- The pad on a mobile robot's rear that a charging post touches.
- The post has two flat sprung shoes, 16 mm wide, at 28 mm centres. They press on the pad and may arrive 5 mm off.
- Current: up to 15 A, fused.
- Behind the pad is an insulating block with a pocket for each pad, 22.6 wide x 24.6 high x 1.5 mm deep, corner radius 4. A 5.5 mm hole through the pocket's middle leads to the cable lug.
- The pad must stand at least 3 mm proud of the block.
- Many dockings a day, indoor air, some dust.
- Two per robot, 3,000 a year.

Copper carries 15 A easily, and plating keeps its face from tarnishing. The pad is a flat laser-cut piece, countersunk and then plated.

At 22 x 24 mm it drops into the pocket with 0.3 mm all round, so the pocket stops it from turning. Two pads at 28 mm centres leave 6 mm of insulation between them. A shoe that arrives 5 mm off reaches 13 mm from the pad's middle, while the next pad starts at 17 mm, so it cannot bridge them.

The thickness is 5 mm: 1.5 mm in the pocket and 3.5 mm proud. It also holds the whole countersink of an M5 screw, whose head lies flush under the shoe. That one screw fixes the pad and takes the current through to the lug.

The part in build123d (millimetres):

```python
"""Charge contact."""

from build123d import *

CONTACT_SIZE = (22, 24, 5)
CONTACT_CORNER = 4
CLEAR = {3: 3.4, 4: 4.5, 5: 5.5, 6: 6.6, 8: 9}
SUNK_HEAD = 2.24

with BuildPart() as contact:
    with BuildSketch():
        RectangleRounded(*CONTACT_SIZE[:2], CONTACT_CORNER)
    extrude(amount=CONTACT_SIZE[2])
    with Locations((0, 0, CONTACT_SIZE[2])):
        CounterSinkHole(CLEAR[5] / 2, 2.5 * SUNK_HEAD, CONTACT_SIZE[2], 90)

result = contact.part
```
